Two of a drone's rotor arms point backward, and their open ends need closing against rain and smoothing for cruise at about 17 m/s. 600 a year.

Measured from the arm's end face:
- The arm is a plastic box, 31 mm wide and 44 mm high outside, with 11 mm corner radii and a 1.4 mm wall. It is made of two halves joined along the middle, and the cap must hold them in line.
- A rotor turns above, on an axis 45 mm ahead of the end face. Nothing may stand more than 20 mm above the arm's top.
- The rotor's wash presses on the cap with less than 1 N. Crews also knock it in handling.
- Use is outdoors, from -15 to +40 °C.

The loads are tiny, so shape and weight decide. A blunt end would leave a wake behind the arm. The cap therefore tapers from the arm's full 31 x 44 mm to a tip of 2.5 x 3 mm over 56 mm, staying below the arm's top and so clear of the rotor.

I print it in PA12 powder. The curved hollow form then needs no tool for 600 a year, and nylon stands knocks. The wall is about 1.4 mm at the arm and grows to about 1.8 mm near the point. The cavity stops about 7 mm short of the point, which stays solid because it is too slim to hollow.

A lip 6 mm long and 1.2 mm thick slides into the arm and is bonded there. At 27.8 mm wide it leaves 0.2 mm a side for adhesive, and it bridges the joint between the arm's halves. Above and below, where that joint runs, the gap is 0.5 mm: the adhesive must fill it, and a jig must keep the halves in line until it has set. The lip is open in the middle, so loose powder falls out after printing.

The part in CadQuery (millimetres):

```python
"""Rear arm cap."""

import cadquery as cq

SKIN_BOND = 0.19  # bond line on the free side of a formed skin
ARM_W = 31
ARM_R = 11
ARM_WALL = 1.4
ARM_DIP = 14
ARM_BELLY = -30


def rounded_rect(at, size, r, level):
    return cq.Sketch().rect(*size).vertices().fillet(r).reset().moved(cq.Location((*at, level)))


def pad(plane, at, size, r, low, high):
    """A rounded rectangle on that plane, raised from low to high."""
    return cq.Workplane(plane).placeSketch(rounded_rect(at, size, r, low)).extrude(high - low)


SPIGOT_W = ARM_W - 2 * (ARM_WALL + SKIN_BOND)


def along_arm(y):
    """The plane across an arm at y: x to the side, the second axis downward, its normal outward."""
    return cq.Plane((0, y, 0), (1, 0, 0), (0, 1, 0))


CAP_Z, CAP_H = (ARM_DIP + ARM_BELLY) / 2, ARM_DIP - ARM_BELLY
rows = [(0, ARM_W, CAP_H, 0), (14, 27.5, 39, 0.8), (28, 21, 30, 2), (41, 13.5, 19, 3.2), (50, 7.5, 10, 4), (56, 2.5, 3, 4.5)]


def skin(depth):
    sections = []
    for y, w, h, rise in rows[:len(rows) - bool(depth)]:
        r = min(ARM_R, 0.45 * w, 0.45 * h) - 0.9 * depth
        section = rounded_rect((0, -CAP_Z - rise), (w - 2 * depth, h - 2 * depth), r, 0)
        outline = section.faces().val().outerWire()
        sections.append(outline.moved(cq.Location(along_arm(y - depth))))
    return cq.Workplane(obj=cq.Solid.makeLoft(sections))


result = (
    skin(0)
    .cut(skin(1.3))
    .union(pad(along_arm(0), (0, -CAP_Z), (SPIGOT_W + 1, CAP_H - 2), ARM_R - 1, 0.1, 1.3))
    .union(pad(along_arm(0), (0, -CAP_Z), (SPIGOT_W, CAP_H - 3.8), ARM_R - ARM_WALL, -6, 1))
    .cut(pad(along_arm(0), (0, -CAP_Z), (SPIGOT_W - 2.4, CAP_H - 6.2), ARM_R - ARM_WALL - 1.2, -7, 1.4))
)
```
